Three slot sensors on the frame tell the controller where the lift is. The flag that they see rides on the outer face of a carriage side.

Datum: the middle of two M3 threads in that face, 18 mm apart vertically. The slots are 5 mm wide. Their middle plane is vertical, square to the face and 12.5 mm in front of the threads. They open 12 mm out from the face and end at 20. With the lift down, the sensors' axes are at heights −17, +11 and +317. The lowest must switch when the carriage is 1 mm below its 300 mm stroke, the top one 1 mm above it, and the middle one must be covered at the bottom. A rail block begins 11 mm behind the threads. There is no load, only motion at 500 mm/s. We need 200 a year.

The switching points give the vane's height. Its lower edge must reach −17 after 1 mm of overtravel, and its upper edge +317 at 301, so it runs from −16 to +16: 32 mm. The middle sensor at +11 is then covered with the lift down.

An angle in 1.52 mm 5052 sheet, laser-cut and bent once, holds this cheaply; 5052 takes a bend radius of one thickness without cracking. The vane stands out 18.5 mm, so it enters each slot by 6.5 and stops 1.5 short of its end. In the 5 mm slot it has 1.7 mm to either side.

The foot ends 6.5 mm behind the screws, 4.5 short of the rail block. Two 3.4 mm holes take the M3 screws.

The model, in CadQuery:

```python
"""Lift flag.

The foot lies on the carriage side's face at z = 0, and z points out from it. x runs back from the vane's middle plane
and y is vertical, so the brief's datum is at x = 12.5, y = 0. FLAG_Y, FLAG_Z and FLAG_SCREWS are places on the whole
robot, with the lift down; only their differences shape the flag.
"""

import cadquery as cq

CLEARANCE = {2: 2.4, 2.5: 2.9, 3: 3.4, 4: 4.5, 5: 5.5, 6: 6.6}  # ISO 273 medium
SHEET = 1.52
BEND_R = SHEET


def grid(xs, ys):
    return [(x, y) for x in xs for y in ys]


def both(size, middle=0):
    return middle - size, middle + size


FLAG_Y, FLAG_Z, FLAG_H, FLAG_REACH = -40.5, 102, 32, 18.5
FLAG_SCREWS = grid((-28,), both(9, FLAG_Z))

FLAG_BASE = 19  # the leg that is screwed on, from the vane's middle

t = SHEET / 2
flag = (
    cq.Workplane("XZ")
    .moveTo(FLAG_BASE, 0)
    .lineTo(FLAG_BASE, SHEET)
    .lineTo(t + BEND_R, SHEET)
    .tangentArcPoint((t, SHEET + BEND_R), relative=False)
    .lineTo(t, FLAG_REACH)
    .lineTo(-t, FLAG_REACH)
    .lineTo(-t, BEND_R + SHEET)
    .tangentArcPoint((-t + BEND_R + SHEET, 0), relative=False)
    .close()
    .extrude(FLAG_H / 2, both=True)
)
flag = (
    flag.copyWorkplane(cq.Workplane("XY", origin=(0, 0, SHEET)))
    .pushPoints([(y - FLAG_Y, z - FLAG_Z) for y, z in FLAG_SCREWS])
    .hole(CLEARANCE[3], SHEET)
)

result = flag
```
